A 6.5 kg servo motor has to sit on a robot's elbow housing that was bored for something smaller: the motor has a Ø110 × 5 mm spigot with a 110 × 2 mm O-ring and four 9 mm holes on Ø145, at 45° to the vertical, while the housing offers a Ø80 bore 12 mm deep and four M8 threads on the same circle. The piece between them must hold the two faces 12 mm apart, keep both on one axis, and let a Ø35 gear on the motor's shaft pass. Directly above, a part of the housing comes down to 62 mm from the axis; the motor reacts with up to 12 N m, and 200 are needed a year.

Everything here centres on one axis, so I turn the piece from aluminium 6061, with both diameters concentric. The loads are small: 12 N m of torque, and about 6.5 × 9.81 × 0.09 = 6 N m from the motor's overhang.

It is a disc of 166 mm diameter and 12 mm thickness. A Ø80 spigot, 6 mm long, enters the housing. On the other side a Ø110 seat, 6 mm deep, takes the motor's 5 mm spigot with 1 mm to spare. At its mouth a recess of Ø115.4 × 1.55 mm squeezes the O-ring. A 48 mm bore lets the gear through.

Four 9 mm holes, drilled in a jig, let long M8 screws run through motor and disc into the housing, so the disc needs no threads of its own.

A full disc would hit the housing above. I mill a flat 61 mm from the axis, which leaves 1 mm of air and still 5 mm of metal beyond the nearest holes. Black paint finishes the rim and the flat; both faces, the spigot, the seat and the recess stay bare, as a coat of paint is thicker than the 0.02 mm of play.

CAD program (build123d, mm):

```python
"""J3 adapter. The motor's face lies at z = 0, the spigot points to +Z, and -Y is up."""

import math
from collections import namedtuple
from build123d import *

LEAD = 0.5  # lead-in chamfer of seats, spigots and shaft ends
SLIP = 0.02
DRILL_POINT = 140
PITCH = {3: 0.5, 4: 0.7, 5: 0.8, 6: 1, 8: 1.25, 10: 1.5, 12: 1.75, 36: 1.5}
CORE = {3: 2.5, 4: 3.3, 5: 4.2, 6: 5, 8: 6.8, 10: 8.5, 36: 34.5}
CLEAR = {3: 3.4, 4: 4.5, 5: 5.5, 6: 6.6, 8: 9, 10: 11, 12: 14}
O_DEPTH = 1.55
O_WIDTH = 2.7
Motor = namedtuple("Motor", "frame body brake encoder pilot pcd screw shaft reach")
BIG = Motor(130, 96, 42, 32, 110, 145, 8, 22, 40)
BIG_FLANGE = 12
BIG_SEAT = 6
O_RECESS = BIG.pilot + 2 * O_WIDTH
ADAPTER_R, ADAPTER_T, ADAPTER_FLAT, ADAPTER_PILOT = 83, 12, 61, 80


def sin(a):
    return math.sin(math.radians(a))


def cos(a):
    return math.cos(math.radians(a))


def polar(r, a):
    return r * cos(a), r * sin(a)


def ring(face, pcd, angles, start=0):
    angles = [start + 360 * k / angles for k in range(angles)] if isinstance(angles, int) else angles
    return [face * Pos(*polar(pcd / 2, a)) for a in angles]


def below(places, depth):
    return [p * Pos(0, 0, -depth) for p in places]


def level(z):
    return Pos(0, 0, z)


FLIP = Rot(180, 0, 0)
Screws = namedtuple("Screws", "m length grip places")
BIG_SCREWS = Screws(8, 25, BIG_FLANGE, ring(level(-BIG_FLANGE) * FLIP, BIG.pcd, 4, 45))
Holes = namedtuple("Holes", "kind places d depth through sink", defaults=(False, None))


def drilled_depth(h):
    """How deep the drill's full diameter goes in a blind hole."""
    return h.depth + {"tapped": 2 * PITCH.get(h.d, 1), "reamed": 1}.get(h.kind, 0)


def drill_size(h):
    return CORE[h.d] if h.kind == "tapped" else round(h.d - 0.2, 1) if h.kind == "reamed" else h.d


def revolved(points):
    with BuildPart() as solid:
        with BuildSketch(Plane.XZ):
            Polygon(*points, align=None)
        revolve(axis=Axis.Z)
    return solid.part


def cutter(h):
    """What one hole takes away."""
    r, core = h.d / 2, drill_size(h) / 2
    top = [(0, h.sink[1]), (h.sink[0] / 2, h.sink[1]), (h.sink[0] / 2, 0), (r, 0)] if h.sink else [(0, 0), (r + LEAD, 0), (r, -LEAD)] if h.kind == "bored" else [(0, 0), (r, 0)]
    if h.through or h.kind in ("bored", "milled"):
        return revolved([*top, (r, -h.depth), (0, -h.depth)])
    step = [(core, -h.depth), (core, -drilled_depth(h))] if core < r else []
    return revolved([*top, (r, -h.depth), *step, (0, -drilled_depth(h) - core / math.tan(math.radians(DRILL_POINT / 2)))])


def cut_holes(table):
    """Takes a table of holes out of the part that is being built."""
    for h in table.values():
        tool = cutter(h)
        add([p * tool for p in h.places], mode=Mode.SUBTRACT)


def contour(steps, inside=False):
    """The (radius, z) line of turned steps (diameter, from, to), with a lead-in at each outer corner."""
    out, points = -1 if inside else 1, []
    for k, (d, z0, z1) in enumerate(steps):
        r = d / 2
        first, last = (min(out * (d - steps[j][0]) / 2, LEAD) if j in range(len(steps)) else LEAD for j in (k - 1, k + 1))
        points += [(r - out * first, z0), (r, z0 + LEAD)] if first > 0 and d else [(r, z0)]
        points += [(r, z1 - LEAD), (r - out * last, z1)] if last > 0 and d else [(r, z1)]
    return [p for p, q in zip(points, [None, *points]) if not q or math.dist(p, q) > 1e-6]


def turned(outside, bore=None):
    return revolved(contour(outside) + contour(bore or [(0, outside[0][1], outside[-1][2])], True)[::-1])


def block(x0, x1, y0, y1, z0, z1):
    return Pos(x0, y0, z0) * Solid.make_box(x1 - x0, y1 - y0, z1 - z0)


ADAPTER_STEPS = [(2 * ADAPTER_R, 0, ADAPTER_T), (ADAPTER_PILOT - SLIP, ADAPTER_T, ADAPTER_T + 6)]
ADAPTER_BORE = [(O_RECESS, 0, O_DEPTH), (BIG.pilot, O_DEPTH, BIG_SEAT), (48, BIG_SEAT, ADAPTER_T + 6)]
ADAPTER_HOLES = {"screw holes": Holes("drilled", below(BIG_SCREWS.places, BIG_FLANGE), CLEAR[8], ADAPTER_T, True)}

with BuildPart() as adapter:
    add(turned(ADAPTER_STEPS, ADAPTER_BORE))
    add(block(-ADAPTER_R, ADAPTER_R, -ADAPTER_R, -ADAPTER_FLAT, 0, ADAPTER_T), mode=Mode.SUBTRACT)  # flat under the part of the housing above
    cut_holes(ADAPTER_HOLES)

result = adapter.part
```
